On each flank of an outdoor robot, an open plastic truss covers the cooling-air inlets. A screen behind it must let air in and keep twigs and fingers out.

Datum: the truss's lower rear corner, in its own flat plane; u rearward, v up.

- Frame, bars' middle lines: (0, 0), (170, 258), (-470, 80), (-392, 0).
- Struts, middle lines: (-95, 0) to (-192, 157), and (-342, 0) to (-255, 140).
- The three openings start 27 mm in from these lines. Behind them the truss has a flat land, from 17 mm inside the frame's lines.
- Stops a 6 mm ball; at least 30 % open within the openings.
- Rain, grass juice, knocks.
- 2,000 a year. The left truss mirrors the right, and one screen should fit both.

If the screen is a plain flat sheet, turning it over makes the other hand, so one piece serves both sides. I cut it by laser from 1 mm aluminium 5052, which is light and does not rust if its paint is scratched.

The edge runs 17 mm inside the frame's lines, with 14 mm corners. That gives a 10 mm band on the land for glue, and no screws show.

The holes are 5 mm squares standing on their corners, in staggered rows: 12 mm apart along a row, 6 mm from row to row. Each takes 25 of 72 mm², so 35 % is open, and about 3.5 mm of metal stays between neighbours. A 6 mm ball cannot pass.

Holes are cut only where their centres fall inside an opening. The strips behind the struts and most of the glue band stay solid, which stiffens the thin sheet and saves cutting time.

The model, in CadQuery:

```python
"""Guard mesh."""

import math
import cadquery as cq

Z = cq.Vector(0, 0, 1)
GUARD_FRAME = [(0, 0), (170, 258), (-470, 80), (-392, 0)]  # rearward and up from the origin
GUARD_STRUTS = [((-95, 0), (-192, 157)), ((-342, 0), (-255, 140))]
GUARD_BAR = 16
WINDOW_MARGIN = 27
MESH_T, MESH_HOLE, MESH_PITCH = 1, 5, 10


def turning(corners):
    """1 if the corners run anticlockwise, else -1."""
    return math.copysign(1, sum(a[0] * b[1] - a[1] * b[0] for a, b in zip(corners, [*corners[1:], corners[0]])))


def inset(corners, by):
    """The corners moved inward."""
    way, moved = turning(corners), []
    for k, p in enumerate(corners):
        here = cq.Vector(*p)
        a = (here - cq.Vector(*corners[k - 1])).normalized()
        b = (cq.Vector(*corners[(k + 1) % len(corners)]) - here).normalized()
        q = here + Z.cross(a + b) * (way * by / (1 + a.dot(b)))
        moved.append((q.x, q.y))
    return moved


def guard_windows(margin):
    """The three openings between the guard's bars, margin from the bars' middles."""
    (a, b), (c, d) = GUARD_STRUTS
    heel, top, nose, toe = GUARD_FRAME
    return [inset(w, margin) for w in ([a, heel, top, b], [c, a, b, d], [toe, c, d, nose])]


windows = guard_windows(WINDOW_MARGIN)
spots = [((i + j % 2 / 2) * MESH_PITCH * 1.2, j * MESH_PITCH * 0.6) for i in range(-40, 15) for j in range(45)]
spots = [(u, v) for u, v in spots
         if any(len({turning([(u, v), a, b]) for a, b in zip(w, w[1:] + w[:1])}) == 1 for w in windows)]
holes = cq.Workplane("XY").pushPoints(spots).polygon(4, MESH_HOLE * math.sqrt(2)).extrude(MESH_T)

mesh = (
    cq.Workplane("XY")
    .polyline(inset(GUARD_FRAME, GUARD_BAR + 1))
    .close()
    .extrude(MESH_T)
    .edges("|Z")
    .fillet(14)
    .cut(holes)
)

result = mesh
```
